Rear shell of a vacuum oven's door, estimated at 26 kg complete. Datum: chamber's middle on the cabinet's front; x right, z up, depth towards the user, in mm.

- Front skin: 731 x 629 inside, front sheet at depth 58.5; six 3.5 screws through its top and bottom edges, x 0 and ±280, depth 42.
- Sealing pane: 520 square, fitted through the rear face.
- Two rails, 726.5 long, at z ±256.
- Latch bridge at x -330, feet from z ±69 to ±88. Between them pass the cam, 40 x 48, and a fixed keeper, 25 diameter, at z -34, which fitters set by eye.
- Hinge bushes: 16 diameter, x 349, depth 44, in separate blocks.
- Door switch at (-356, 110): closes at depth 13, bottoms at 7.
- Hinge loads: 26 x 9.81 = 255 N down, 255 x 349 / 618 = 144 N sideways. Forced latch: about 1.5 kN towards the cabinet.
- 600 a year.

A shallow tray of 1.5 mm DC01, laser-cut and folded, gives the rails, bridge and hinge blocks something to be welded to. It is powder-coated after welding.

Outside it measures 729.5 x 627.5 mm. That leaves 0.75 mm a side within the skin, for two coats and the folds' tolerance. The flanges are 46 mm deep and stiffen the face round its 560 mm square opening, which clears the pane all round. Ears on the side flanges close the corners.

The rear face stands 10 mm from the cabinet. This presses the door switch 3 mm past its closing point and leaves 3 mm before it bottoms.

A 46 x 90 mm window between the bridge's feet lets in cam and keeper. An 18 x 9 mm slot in the free edge shows the keeper while it is set.

Hinge holes are 16.5 mm, so the blocks locate the bushes, not the thin sheet. Pilot holes of 2.8 mm take the skin's tapping screws.

CAD program (FreeCAD, mm):

```python
"""Door pan. Origin and x, z as in the brief; y points into the cabinet, so a depth of 10 is y = -10."""

import FreeCAD as App
import Part
from FreeCAD import Vector
import math

T = 1.5
R = 2 * T  # outside radius of a bend in the main gauge
SEAM = 1
DOOR_X = 533  # middle of the door, from the cabinet's left edge, as is PIVOT_X
DOOR_W = 734
DOOR_H = 632
DOOR_BACK = -10
TRAY_GAP = 0.75  # on each side between pan and skin, for two coats and the folds' tolerance
PAN_X, PAN_Z, PAN_FRONT = DOOR_W / 2 - T - TRAY_GAP, DOOR_H / 2 - T - TRAY_GAP, -56
PAN_OPENING = 560
PAN_OPENING_R = 12
CAM_WINDOW = (46, 90)
CAM_WINDOW_Z = -19
CAM_WINDOW_R = 6
SKIN_PILOT = 2.8
SKIN_SCREWS, SKIN_SCREW_Y = [(x, s) for s in (-1, 1) for x in (-280, 0, 280)], -42
PIVOT_X = 882
PIVOT_Y = -44
BUSH_D = 16
HANDLE_X = -330
LATCH_SLOT, LATCH_SLOT_AT = (18, 9), (-23, -20)  # sight slot in the door's edge, for setting the keeper
X, Y, Z = Vector(1, 0, 0), Vector(0, 1, 0), Vector(0, 0, 1)


def hole(d, x, y):
    return Part.makeCylinder(d / 2, 2 * DOOR_H, Vector(x, y, -DOOR_H), Z)


def window(size, middle, axis, r):
    """Box around a middle point, with its edges along the axis rounded."""
    box = Part.makeBox(*size, middle - Vector(*size) / 2)
    edges = [e for e in box.Edges if abs(e.Curve.Direction.dot(axis)) > 0.9]
    return box.makeFillet(r, edges)


def folded(half, reach):
    """Sheet folded along Z into a channel, open to the front. It is 2 * half wide and goes reach each way."""
    bend_x, bend_y = half - R, DOOR_BACK - R

    def line(x1, y1, x2, y2):
        return Part.LineSegment(Vector(x1, y1, -reach), Vector(x2, y2, -reach)).toShape()

    def bend(side, r):
        a, m, b = [
            Vector(side * (bend_x + r * math.cos(w)), bend_y + r * math.sin(w), -reach)
            for w in (0, math.pi / 4, math.pi / 2)
        ]
        return Part.Arc(a, m, b).toShape()

    edges = [
        line(half, PAN_FRONT, half, bend_y),
        bend(1, R),
        line(bend_x, DOOR_BACK, -bend_x, DOOR_BACK),
        bend(-1, R),
        line(-half, bend_y, -half, PAN_FRONT),
        line(-half, PAN_FRONT, T - half, PAN_FRONT),
        line(T - half, PAN_FRONT, T - half, bend_y),
        bend(-1, R - T),
        line(-bend_x, DOOR_BACK - T, bend_x, DOOR_BACK - T),
        bend(1, R - T),
        line(half - T, bend_y, half - T, PAN_FRONT),
        line(half - T, PAN_FRONT, half, PAN_FRONT),
    ]
    section = Part.Face(Part.Wire(edges))
    return section.extrude(Vector(0, 0, 2 * reach))


sides = folded(PAN_X, PAN_Z - R)
ends = folded(PAN_Z, PAN_X - R).rotated(Vector(0, 0, 0), Y, 90)
ears = [  # ears close the corners
    Part.makeBox(T, DOOR_BACK - R - SEAM - PAN_FRONT, 2 * PAN_Z, Vector(x, PAN_FRONT, -PAN_Z))
    for x in (-PAN_X, PAN_X - T)
]
pan = sides.multiFuse([ends, *ears]).removeSplitter()

back_y = DOOR_BACK - T / 2
cuts = [
    window((PAN_OPENING, T, PAN_OPENING), Vector(0, back_y, 0), Y, PAN_OPENING_R),
    # for cam and keeper
    window((CAM_WINDOW[0], T, CAM_WINDOW[1]), Vector(HANDLE_X, back_y, CAM_WINDOW_Z), Y, CAM_WINDOW_R),
    window((T, LATCH_SLOT[1], LATCH_SLOT[0]), Vector(T / 2 - PAN_X, *LATCH_SLOT_AT), X, 4),
]
cuts += [hole(SKIN_PILOT, x, SKIN_SCREW_Y) for x, _ in SKIN_SCREWS[:3]]
cuts.append(hole(BUSH_D + 0.5, PIVOT_X - DOOR_X, PIVOT_Y))
for c in cuts:
    pan = pan.cut(c)

result = pan
Part.show(result)
```
